Sparks from the cut fly up against the bellows beside a laser cutter's carriage. A sheet wing on each side of the carriage already covers part of them; extend it outwards. Widths are from the carriage's middle, heights from its datum.

The wing's front sheet is 2 mm thick, ends at 380 mm and has two 4.5 mm holes at 368 mm, heights 90 and 250 mm. You fit behind it, and the screws come from the front. The bellows' face is 18 mm behind the sheet and must not be touched; it stands between heights 55 and 310 mm. When the carriage hits its end buffer, anything beyond 540 mm would strike the beam's end plate. Acceleration is about 0.7 g. Left and right sides, 80 pieces a year.

The shield hangs free from its inner edge in front of moving bellows, so it has to be stiff without a frame. A flat plate of 6 mm 6061 does that and weighs under 0.4 kg. It also spreads the heat of the sparks better than thin steel.

The plate is 120 x 200 mm. It laps 24 mm behind the wing and ends at 476 mm, which leaves 64 mm to the limit. It covers heights 70 to 270 mm. Behind it 12 mm remain to the bellows.

The bellows leave no room for nuts, so two M4 threads go straight into the plate, 160 mm apart and 12 mm from its edge. An M4 x 8 screw through the 2 mm wing ends flush with the back, and nothing can catch a pleat. The outline is laser-cut, the threads are drilled and tapped, and the plate is anodised. Turned round, the same piece fits the other side.

CAD program (OpenSCAD, mm):

```openscad
// Spark shield, as it sits on the right side.
//
// x = 0 is the wing's outer edge, 380 from the carriage's middle; y = 0 is the
// middle of the plate's thickness, with the wing toward -y; z = 0 is 170 above
// the carriage's datum.

$fn = 96;

SHIELD = [120, 200, 6];
SHIELD_LAP = 24;
SHIELD_SCREWS = 160;

eps = 0.01;

difference() {
    translate([-SHIELD_LAP, -SHIELD[2] / 2, -SHIELD[1] / 2])
        cube([SHIELD[0], SHIELD[2], SHIELD[1]]);

    for (z = [-SHIELD_SCREWS / 2, SHIELD_SCREWS / 2])
        translate([-SHIELD_LAP / 2, 0, z])
            rotate([90, 0, 0])
                cylinder(d = 4, h = SHIELD[2] + 2 * eps, center = true);
}
```
